Please design a strip of seven fingers for a rack cable duct. Cords of 5.5 to 7 mm are pushed in between the fingers by thumb and must not fall out again. The fingertips also serve as hinge pins for the cover.

Measure from the panel's front face, in the middle plane of its flange. The flange is 2.16 mm thick, coated, and ends 24.08 mm out. Fingers stand every 44.45 mm. At each, the flange's edge has two slots, 5.35 to 10.25 mm either side of the finger's middle and 12.5 mm deep, whose outer sides lean in by 0.08 mm per mm of depth; at the second and sixth they are 5.5 mm deep, with a 9 x 4 mm window, 6.42 to 10.42 mm out.

The hinge axis is 99 mm out, the shut cover's back 109.8. The cover's clips have a 9.1 mm round seat on the outside and a sprung jaw 3.9 mm from the axis inside. They should let go easily when shut, and hold the cover open past 90 degrees.

Load: 5 N of cords a finger. UL 94 V-0. Another strip follows at the same pitch. 40,000 a year, in a mould without slides.

PC-ABS V0, injection moulded, with the mould opening across the fingers. Tabs outside the flange and lips inside it are staggered, so no slide is needed; webs through the slots join them. The lips are cored to 1.3 mm leaves, whose bumps press the flange against the tabs. The second and sixth tabs carry barbs, and their webs are only 5 mm long, so that they can spring.

Each finger ends in a 39.5 mm T-bar. The 4.95 mm between bars is less than the thinnest cord. A slit in the hollow finger's floor lets it give sideways when a cord goes in.

The bar is 9 mm round for the clip's seat, with flats 8 mm apart: shut, the jaw touches a flat lightly; turned, it meets the full diameter. A ridge along the front, about 0.6 mm proud of the round, holds the cover open. A nose ends 1 mm behind the shut cover and backs it. The spine is 0.8 mm shorter than seven pitches, to leave a seam.

CAD program (FreeCAD, mm):

```python
"""Long finger strip."""

import math

import FreeCAD as App
import Part
from FreeCAD import Vector

PANEL_T = 2
PLAY, COAT = 0.2, 0.08  # the usual room beside a moulded face, and the powder coat's thickness
PITCH = 44.45  # of the fingers
FLANGE_D = 24
BARB_W, BARB_L, BARB_H, BARB_LAND = 8, 3, 0.6, 0.8
STRIP_CATCH_Y = -10
LONG = 7
SEAM, DRAFT = 0.8, 1
SPINE_Y, SPINE_D = -FLANGE_D - COAT, 3.5  # the spine seats on the flange's coated edge
FINGER_W, FINGER_H, FINGER_R, WALL = 9, 8.5, 2.5, 2.8
ROOT_W, ROOT_R = 22, 4
FLARE_Y, FLARE_R = -54, 20
HOLLOW_R, HOLLOW_ROOT_R, FLOOR_R = 1.2, 2.5, 0.8
TAB_Y, TAB_W, TAB_TIP_W, TAB_R = -5.5, 19.5, 16.5, 1
TAB_Z, LIP_Z = PANEL_T / 2, PANEL_T / 2 + PLAY + COAT  # the tabs lie on the flange, and the lips stand just clear of it
LIP_Y, LIP_T, LIP_GAP, LIP_SET_BACK, LEAD_IN = -5.5, 4, TAB_W + 1, 1, 0.6
LEAF_W, LEAF_T = 18, 1.3  # each lip is cored to a springy leaf
BUMP_Y, BUMP_L, BUMP_GRIP = -14.5, 8, 0.04  # a bump on the leaf presses the flange against the tabs, by this much and both coats
WEB_L, WEB_GAP, WEB_R = 12, 12.5, 0.4  # two webs tie each tab to the lips, through slots in the flange
LATCH_FIRST, LATCH_EVERY, LATCH_WEB_L = 1, 4, 5  # only these tabs of a strip have a barb; short webs leave them free to spring
SLIT_Y, SLIT_L, SLIT_W = -71, 42, 1.6  # in the floor of each finger, so that it gives sideways to a thick cord
BAR_Y, BAR_L, BAR_D, BAR_END_R = -99, 39.5, 9, 2.5  # the bars lie behind the cover, their section
BAR_FLATS = 8  # a clip slides off over the flats while it is shut; once turned, it meets the full diameter
RIDGE_TIP, RIDGE_FOOT, RIDGE_W, RIDGE_R = 5.2, 3.6, 5.2, 0.8  # from the axis; a clip's jaw clicks over it and holds the cover open
POCKET_X, POCKET_L, POCKET_W = 10.5, 12, 3
NOSE_GAP = 1  # from each finger's nose to the shut cover
COVER_GAP = 10.8  # from the hinge axes to the cover's back


def finger_row(fingers):
    return [(n - (fingers - 1) / 2) * PITCH for n in range(fingers)]


def strip_tabs(fingers):
    """Each tab's place along the row, and the length of its webs."""
    return [(x, LATCH_WEB_L if n % LATCH_EVERY == LATCH_FIRST else WEB_L) for n, x in enumerate(finger_row(fingers))]


def outline(corners):
    """Edges of a polygon, from counterclockwise corners (x, y, radius)."""
    points = [Vector(x, y, 0) for x, y, radius in corners]
    count = len(points)
    bends = []
    for n, point in enumerate(points):
        radius = corners[n][2]
        u = (points[n - 1] - point).normalize()
        v = (points[(n + 1) % count] - point).normalize()
        half = u.getAngle(v) / 2
        setback = radius / math.tan(half)
        middle = point + (u + v).normalize() * (radius / math.sin(half) - radius)
        bends.append((point + u * setback, middle, point + v * setback))
    edges = []
    for n, (start, middle, end) in enumerate(bends):
        if corners[n][2] > 0:
            edges.append(Part.Arc(start, middle, end).toShape())
        edges.append(Part.makeLine(end, bends[(n + 1) % count][0]))
    return edges


def rounded_rect(width, height, radius):
    x, y = width / 2, height / 2
    return outline([(-x, -y, radius), (x, -y, radius), (x, y, radius), (-x, y, radius)])


def inward(edge, parameter):
    return Vector(0, 0, 1).cross(edge.tangentAt(parameter))


def drafted(edges, height):
    """Solid that rises from a counterclockwise outline, narrowing by the draft."""
    inset = height * math.tan(math.radians(DRAFT))
    rise = Vector(0, 0, height)
    feet, tops = [], []
    for n, edge in enumerate(edges):
        before = edges[n - 1]
        a = inward(before, before.LastParameter)
        b = inward(edge, edge.FirstParameter)
        foot = edge.valueAt(edge.FirstParameter)
        feet.append(foot)
        tops.append(foot + (a + b) * (inset / (1 + a.dot(b))) + rise)

    sides, rim = [], []
    for n, edge in enumerate(edges):
        m = (n + 1) % len(edges)
        if isinstance(edge.Curve, Part.Circle):
            first, last = edge.FirstParameter, edge.LastParameter
            half = (first + last) / 2
            middle = edge.valueAt(half) + inward(edge, half) * inset + rise
            rim.append(Part.Arc(tops[n], middle, tops[m]).toShape())
            slant = Part.makeLine(feet[n], tops[n])
            sides.append(slant.revolve(edge.Curve.Center, edge.Curve.Axis, math.degrees(last - first)))
        else:
            rim.append(Part.makeLine(tops[n], tops[m]))
            sides.append(Part.Face(Part.makePolygon([feet[n], feet[m], tops[m], tops[n], feet[n]])))
    caps = [Part.Face(Part.Wire(edges)), Part.Face(Part.Wire(rim))]
    return Part.makeSolid(Part.makeShell(sides + caps))


def drafted_down(edges, depth):
    """Drafted solid that goes down, toward a strip's inner side, from an outline symmetric in x."""
    return drafted(edges, depth).rotated(Vector(0, 0, 0), Vector(0, 1, 0), 180)


def edges_at(shape, z):
    return [e for e in shape.Edges if abs(e.CenterOfMass.z - z) < 0.001]


def yz_polygon(points):
    return Part.makePolygon([Vector(0, y, z) for y, z in points + points[:1]])


def prism(wire, half):
    """Extrude a wire in the YZ plane by half its length each way."""
    return Part.Face(wire).extrude(Vector(2 * half, 0, 0)).translated(Vector(-half, 0, 0))


def make_barb():
    """Rooted in the wall below z = 0, with its catch face on y = 0 and its ramp toward +y."""
    return prism(
        yz_polygon([(0, -BARB_H), (BARB_L, -BARB_H), (BARB_L, 0), (BARB_LAND, BARB_H), (0, BARB_H)]),
        BARB_W / 2,
    )


def make_bump():
    """A shallow arch on z = 0."""
    start, end = Vector(0, -BUMP_L / 2, 0), Vector(0, BUMP_L / 2, 0)
    crest = Vector(0, 0, LIP_Z - PANEL_T / 2 + BUMP_GRIP)
    return prism(Part.Wire([Part.Arc(start, crest, end).toShape(), Part.makeLine(end, start)]), BARB_W / 2)


def finger_points(root_r, end_r, inset=0):
    """Corners of one finger from the spine to the hinge axis, drawn in by inset, with their radii."""
    side = [(ROOT_W / 2 - inset, SPINE_Y - SPINE_D + inset / 4, root_r), (FINGER_W / 2 - inset, FLARE_Y, FLARE_R),
            (FINGER_W / 2 - inset, BAR_Y - inset / 2, end_r)]
    return [(-x, y, r) for x, y, r in side] + side[::-1]


def make_hollow():
    """The channel in a finger's outer side, and the slit in its floor."""
    plan = outline(finger_points(HOLLOW_ROOT_R, HOLLOW_R, WALL))
    channel = drafted_down(plan, (BAR_D + FINGER_H) / 2 - WALL).translated(Vector(0, 0, BAR_D / 2))
    channel = channel.makeFillet(FLOOR_R, edges_at(channel, WALL - FINGER_H / 2))

    x, y = SLIT_W / 2, (SLIT_L - SLIT_W) / 2
    slit = drafted(
        [
            Part.makeLine(Vector(x, -y, 0), Vector(x, y, 0)),
            Part.Arc(Vector(x, y, 0), Vector(0, SLIT_L / 2, 0), Vector(-x, y, 0)).toShape(),
            Part.makeLine(Vector(-x, y, 0), Vector(-x, -y, 0)),
            Part.Arc(Vector(-x, -y, 0), Vector(0, -SLIT_L / 2, 0), Vector(x, -y, 0)).toShape(),
        ],
        FINGER_H / 2,
    )
    return channel.fuse(slit.translated(Vector(0, SLIT_Y, -FINGER_H / 2)))


def make_lanes(fingers, top):
    """The room under the tabs, between their webs and between their lips, up to the height top."""
    web_lanes, lip_lanes = [], []
    for x, web in strip_tabs(fingers):
        for lanes, width, front in ((web_lanes, WEB_GAP, SPINE_Y - LEAD_IN), (lip_lanes, LIP_GAP, SPINE_Y + web)):
            lane = drafted(rounded_rect(width, -front, LEAD_IN), LIP_T + LIP_Z + top)
            lane = lane.translated(Vector(x, front / 2, -LIP_Z - LIP_T))
            lanes.append(lane.makeFillet(WEB_R, edges_at(lane, top)))
    return web_lanes, lip_lanes


def make_flange_grips(fingers):
    """Tabs outside the flange and lips inside it, staggered so that a two-plate mould opens."""
    front = SPINE_Y - LEAD_IN / 2
    tab = drafted(
        outline([(-TAB_W / 2, front, 0), (TAB_W / 2, front, 0), (TAB_TIP_W / 2, TAB_Y, TAB_R),
                 (-TAB_TIP_W / 2, TAB_Y, TAB_R)]),
        FINGER_H / 2 + LIP_Z,
    )
    tabs = [tab.translated(Vector(x, 0, -LIP_Z)) for x in finger_row(fingers)]
    lips = drafted_down(rounded_rect(fingers * PITCH - 2 * LIP_SET_BACK, LIP_Y - front, 0), LIP_T)
    lips = lips.translated(Vector(0, (LIP_Y + front) / 2, -LIP_Z))
    lips = lips.makeFillet(FLOOR_R, edges_at(lips, -LIP_Z - LIP_T))
    grips = lips.fuse(tabs)
    for lanes in make_lanes(fingers, TAB_Z):
        grips = grips.cut(lanes)

    # Leaves and their bumps
    core = drafted(rounded_rect(LEAF_W, -2 * (SPINE_Y + LEAF_T), HOLLOW_R), LIP_T - LEAF_T)
    grips = grips.cut([core.translated(Vector(x, 0, -LIP_Z - LIP_T)) for x in finger_row(fingers + 1)])
    bump = make_bump()
    grips = grips.fuse([bump.translated(Vector(x, BUMP_Y, -LIP_Z)) for x in finger_row(fingers - 1)])

    # Lead-in for the flange's edge
    for y, z in ((TAB_Y, TAB_Z), (LIP_Y, -LIP_Z)):
        diamond = yz_polygon([(y + LEAD_IN, z), (y, z + LEAD_IN), (y - LEAD_IN, z), (y, z - LEAD_IN)])
        grips = grips.cut(prism(diamond, fingers * PITCH / 2))
    barb = make_barb().rotated(Vector(0, 0, 0), Vector(0, 1, 0), 180)
    for x, web in strip_tabs(fingers):
        if web == LATCH_WEB_L:
            grips = grips.fuse(barb.translated(Vector(x, STRIP_CATCH_Y, TAB_Z)))
    return grips


def make_t_bar():
    """A finger's tip: it keeps the cords in, and is the cover's hinge pin."""
    bar = Part.makeCylinder(BAR_D / 2, BAR_L, Vector(-BAR_L / 2, 0, 0), Vector(1, 0, 0))
    bar = bar.makeFillet(BAR_END_R, [e for e in bar.Edges if isinstance(e.Curve, Part.Circle)])
    bar = bar.common(Part.makeBox(2 * BAR_L, 2 * BAR_D, BAR_FLATS, Vector(-BAR_L, -BAR_D, -BAR_FLATS / 2)))
    ridge = prism(
        yz_polygon([(-RIDGE_TIP, 0), (-RIDGE_FOOT, -RIDGE_W / 2), (-RIDGE_FOOT, RIDGE_W / 2)]),
        BAR_L / 2 - BAR_END_R - PLAY,
    )
    ridge = ridge.makeFillet(RIDGE_R, [min(ridge.Edges, key=lambda e: e.CenterOfMass.y)])
    bar = bar.fuse(ridge)

    # The nose backs the shut cover against a push
    nose_l = COVER_GAP - NOSE_GAP
    y, z = WALL / 2 - nose_l, WALL / 2
    nose = Part.Wire([
        Part.Arc(Vector(0, y, z), Vector(0, -nose_l, 0), Vector(0, y, -z)).toShape(),
        Part.makeLine(Vector(0, y, -z), Vector(0, 0, -z)),
        Part.makeLine(Vector(0, 0, -z), Vector(0, 0, z)),
        Part.makeLine(Vector(0, 0, z), Vector(0, y, z)),
    ])
    bar = bar.fuse(prism(nose, FINGER_W / 2 - PLAY))

    # Coring, from the outer flat, where no clip rubs
    pocket = drafted_down(rounded_rect(POCKET_L, POCKET_W, FLOOR_R), BAR_FLATS - WALL)
    return bar.cut([pocket.translated(Vector(x, 0, BAR_FLATS / 2)) for x in (-POCKET_X, POCKET_X)])


fingers = LONG

row = finger_row(fingers)
spine_x = (fingers * PITCH - SEAM) / 2
comb = outline(
    [(-spine_x, SPINE_Y, 0), (-spine_x, SPINE_Y - SPINE_D, 0)]
    + [(x + dx, y, r) for x in row for dx, y, r in finger_points(ROOT_R, 0)]
    + [(spine_x, SPINE_Y - SPINE_D, 0), (spine_x, SPINE_Y, 0)]
)
half_strip = drafted(comb, FINGER_H / 2)

# Round all edges that a cord can touch
half_strip = half_strip.makeFillet(
    FINGER_R,
    [e for e in edges_at(half_strip, FINGER_H / 2)
     if BAR_Y + BAR_D < e.CenterOfMass.y < SPINE_Y - SPINE_D / 2 - PLAY],
)
strip = half_strip.fuse(half_strip.mirror(Vector(0, 0, 0), Vector(0, 0, 1)))
strip = strip.fuse(make_flange_grips(fingers))

t_bar, hollow = make_t_bar(), make_hollow()
strip = strip.fuse([t_bar.translated(Vector(x, BAR_Y, 0)) for x in row])
strip = strip.cut([hollow.translated(Vector(x, 0, 0)) for x in row])

result = strip.removeSplitter()
Part.show(result)
```
